- It is the gripping surface of a hollow grapple arm, on the side toward the stem.
- Positions count from the arm's pivot: in toward the stem, and down.
- The arm must hold stems of 100 to 850 mm diameter against a roof-shaped seat. With the arm in its middle position, a 100 mm stem has its centre 510 mm in and 170 mm down, an 850 mm stem 510 mm in and 562 mm down.
- From that position the arm opens 32 degrees and closes 46 degrees.
- It joins a hub of 130 mm diameter, and two side plates 106 mm apart inside.
- Bending in the arm reaches 67 kN m.
- Bark must not be torn. Sand and frozen wood rub on it.
- 60 a year.

Small and large stems need different places on the same curve. The face leaves the hub, drops straight down 161 mm in from the pivot, then turns 45 degrees inward and runs to the tip, 456 mm in and 776 mm down.

The small stem is caught in the bend, with the arm nearly shut. The 850 mm stem rests about halfway along the lower straight, with the arm some 18 degrees open. In both cases steel lies under the wood and pushes it up into its seat.

The surface is smooth, so it doesn't tear bark. It is a 10 mm strip of 450 HB wear steel, laser-cut 106 mm wide to fit between the sides, and rolled. The inner radii are 90 mm near the hub and 300 mm at the main bend.

The upper end butts on the hub and is welded there, so the strip's force passes straight into it.

The part in CadQuery (millimetres):

```python
"""Arm face."""

import cadquery as cq

Z = cq.Vector(0, 0, 1)
EDGE_BREAK = 0.5  # ground on the open cut edges of large plates; small ones are tumbled
HAND_BREAK = 0.3  # put on with a deburring tool where the grinder can't reach
ARM_WIDTH = 130
ARM_PLATE = 12
ARM_SKIN = ARM_WIDTH - 2 * ARM_PLATE
ARM_STRIP = 10
ARM_FACE = [(70, -15), (160, -150), (162, -485), (456, -776)]  # the metal lies right of the path
ARM_FACE_RADII = [90, 300]


def flat(v):
    return v.x, v.y


def fold_face(path, radii, thickness, depth=0):
    """The corners of a folded section's drawn face, or of a face so much deeper in the metal, with their radii."""
    points = [cq.Vector(*p) for p in path]
    ways = [(b - a).normalized() for a, b in zip(points, points[1:])]
    corners = [flat(points[0] + ways[0].cross(Z) * depth)]
    for p, a, b, r in zip(points[1:], ways, ways[1:], radii):
        corner = p + (a + b).cross(Z) * (depth / (1 + a.dot(b)))
        corners.append((*flat(corner), r + (depth if a.cross(b).z > 0 else thickness - depth)))
    return corners + [flat(points[-1] + ways[-1].cross(Z) * depth)]


def skin_as_cut(path, radii, thickness, width):
    corners = fold_face(path, radii, thickness) + fold_face(path, radii, thickness, thickness)[::-1]
    part = cq.Workplane("XY").polyline([c[:2] for c in corners]).close().extrude(width)
    for x, y, r in [c for c in corners if len(c) > 2]:
        part = part.edges(cq.selectors.NearestToPointSelector((x, y, width / 2))).fillet(r)
    return part


width = ARM_SKIN

part = skin_as_cut(ARM_FACE, ARM_FACE_RADII, ARM_STRIP, width)
part = part.faces("<Z or >Z").edges().chamfer(EDGE_BREAK)
ends = part.faces("%PLANE").filter(lambda face: abs(face.Area() / width - ARM_STRIP) < 1)
part = ends.edges("|Z").chamfer(HAND_BREAK)

result = part
```
